- Closes the rear of a 40 mm air cylinder and stops the piston there. Distances run from the body's rear end inward.
- Body: 42 mm seat to a shoulder at 5 mm, a cone from 41 to 40 mm ending at 6.4 mm, then a 40 H8 bore.
- A DIN 472 circlip holds the cover; its groove's inner edge is at 3.35 mm.
- The piston's elastic pads, 19 to 29 mm across, land on a flat face at 9.5 mm.
- At rest the rod's threaded end reaches 0.2 mm past that face, and its nut (15 mm over the corners) stops 0.7 mm short of it. Both come up to 2.5 mm further when the pads give.
- Sealed by a 37 x 1.5 O-ring.
- 10 bar, and 3.5 kN from the pads; -20 to +80 °C. 2,000 a year.

Two diameters do the work here: one is trapped in the seat, the other centres and seals in the bore. Both must be true to each other, so I turn them together from 6061-T6 bar.

The flange is 41.9 mm across and 1.6 mm thick. It stops 0.05 mm short of the circlip groove, so the ring always springs in. The 39.93 mm pilot is 4.5 mm long and puts its face at 9.5 mm. Its O-ring groove starts 1.5 mm past the shoulder, just beyond the cone, and its 37.6 mm floor leaves 1.2 mm for a 1.5 mm cord: a fifth of squeeze.

A pocket 17 mm across and 3 mm deep clears the nut and leaves 0.3 mm behind the rod with the pads flat. The pads land outside it, on the full 6.1 mm. Were the whole disc as thin as the pocket's 3.1 mm floor, the pads' 3.5 kN would still give only about 170 MPa, below yield.

CAD program (build123d, mm):

```python
"""Rear cover."""

from build123d import *

BORE = 40  # H8, honed to Ra 0.2 and hard anodised
EDGE = 0.3  # broken edges
SEAT_D = 42
SEAT_DEPTH = 5
CLIP_LAND = 1.5
CLIP_GROOVE_W = 1.85
CLIP_ROOM = 0.05  # the cover stops short of the groove, so that the circlip always springs in
COVER_SUNK = CLIP_LAND + CLIP_GROOVE_W + CLIP_ROOM
COVER_D = SEAT_D - 0.1
FLANGE_T = SEAT_DEPTH - COVER_SUNK
FLANGE_BREAK = 0.2
PILOT_D = BORE - 0.07
PILOT_L = 4.5
COVER_T = FLANGE_T + PILOT_L
COVER_GROOVE_D = 37.6
COVER_GROOVE_W = 2
COVER_GROOVE_Z = FLANGE_T + 1.5  # past the bore's lead-in
NUT_POCKET_D = 17  # clears the piston nut, even with the cushion pressed flat
NUT_POCKET_DEPTH = 3
ON_FLOOR = (Align.CENTER, Align.CENTER, Align.MIN)


def half_section(*corners):
    """A sketch through corners (diameter, z), to revolve about z."""
    with BuildSketch(Plane.XZ) as sketch:
        with BuildLine():
            Polyline(*[(d / 2, z) for d, z in corners], close=True)
        make_face()
    return sketch.sketch


def band(inner_d, outer_d, z, width):
    """The half section of a groove or ring from z upward."""
    return half_section((inner_d, z), (outer_d, z), (outer_d, z + width), (inner_d, z + width))


def circles(part, d, z):
    """The round edges of diameter d at height z."""
    return [e for e in part.edges().filter_by(GeomType.CIRCLE) if abs(2 * e.radius - d) < 1e-4 and abs(e.arc_center.Z - z) < 1e-4]


def cover_disc():
    """The cover before its pocket is cut, from the face toward the circlip (z = 0, 3.4 mm inside the body's end) inward: flange, and pilot with its O-ring groove. The pilot's face stops the cushion."""
    with BuildPart() as disc:
        Cylinder(COVER_D / 2, FLANGE_T, align=ON_FLOOR)
        chamfer(disc.edges().filter_by(GeomType.CIRCLE), FLANGE_BREAK)
        Cylinder(PILOT_D / 2, COVER_T, align=ON_FLOOR)
        chamfer(circles(disc, PILOT_D, COVER_T), EDGE)
        revolve(band(COVER_GROOVE_D, SEAT_D, COVER_GROOVE_Z, COVER_GROOVE_W), Axis.Z, mode=Mode.SUBTRACT)
    return disc.part


with BuildPart() as cover:
    add(cover_disc())
    with Locations((0, 0, COVER_T)):
        Hole(NUT_POCKET_D / 2, NUT_POCKET_DEPTH)

result = cover.part
```
